- Fills most of the open space in a wrench head's front recess, beside a sliding jaw, so that less debris collects there. It carries no working load.
- Datum: a fixing point on the recess floor. The plate is 1.5 mm thick there and 1 mm lower than its surroundings; its rear face must stay flush, because a ring turns behind it.
- On one side, a straight recess wall runs 2.05 mm from the datum. On the other, the jaw's flank runs parallel to it, 2.27 mm away at the closest. Below the flank, up to 0.15 mm above the floor, the jaw has a square shoulder. With the jaw open, the shoulder's corner is 2.08 mm to that side of the datum and 4.1 mm inward. The jaw has 0.075 mm of play to each side.
- Lengthwise, the rim leaves 5.7 mm outward, and the edge of the nut opening passes 5.5 mm from the datum.
- Bright finish wanted; oily hands, damp, knocks.
- Two per wrench: 100,000 a year.

With no load to carry, the block needs only to stay put and stay bright. I choose 316 stainless, moulded from powder and tumbled. It stays soft enough to stake.

It is 10.2 × 4 mm, with 0.7 mm corners at the outer end and 1.8 mm corners at the inner one. That leaves 0.05 mm to the recess wall, 0.27 mm to the jaw's flank and 0.24 mm to its shoulder. The wall stops the block from turning, so one round peg is enough. With 0.7 mm corners at the inner end too, the block could touch the open jaw by about 0.04 mm: the jaw's play takes 0.075 mm of the 0.08 mm then left at the shoulder, and the block can sit 0.05 mm askew at that end. With 1.8 mm, over 0.1 mm remains after both. Both inner corners need it, because the two blocks lie on opposite sides of their jaws. The peg is 2 mm thick and goes through the 1.5 mm floor. Its end is spread into a 2.8 mm countersink, flush with the rear face, where the ring passes.

Most of the block is 1.1 mm high, about level with the plate's front. The outer 4 mm forms a pad 1.7 mm high.

The model, in CadQuery:

```python
"""Guide block."""

import cadquery as cq

plate_t = 2.5
recess_depth = 1
floor_t = plate_t - recess_depth
stud_tenon = 2
stud_head_d = 2.8
block_l, block_w, block_h = 10.2, 4, 1.1
block_corner = 0.7
inner_corner = 1.8  # clears the open jaw's shoulder, on either side
pad_l, pad_h = 4, 1.7
peg_d = stud_tenon
peg_head_d = stud_head_d

block = (
    cq.Workplane("XY")
    .rect(block_l, block_w)
    .extrude(pad_h)
    .edges("|Z and >X")
    .fillet(block_corner)
    .edges("|Z and <X")
    .fillet(inner_corner)
)
step = (
    cq.Workplane("XY")
    .box(block_l, block_w, pad_h, centered=(True, True, False))
    .translate((-pad_l, 0, block_h))
)
peg = (
    cq.Workplane("XZ")
    .polyline(
        [
            (0, -floor_t),
            (peg_head_d / 2, -floor_t),
            (peg_d / 2, -floor_t + (peg_head_d - peg_d) / 2),
            (peg_d / 2, 0),
            (0, 0),
        ]
    )
    .close()
    .revolve(360, (0, 0, 0), (0, 1, 0))
)

result = block.cut(step).union(peg)
```
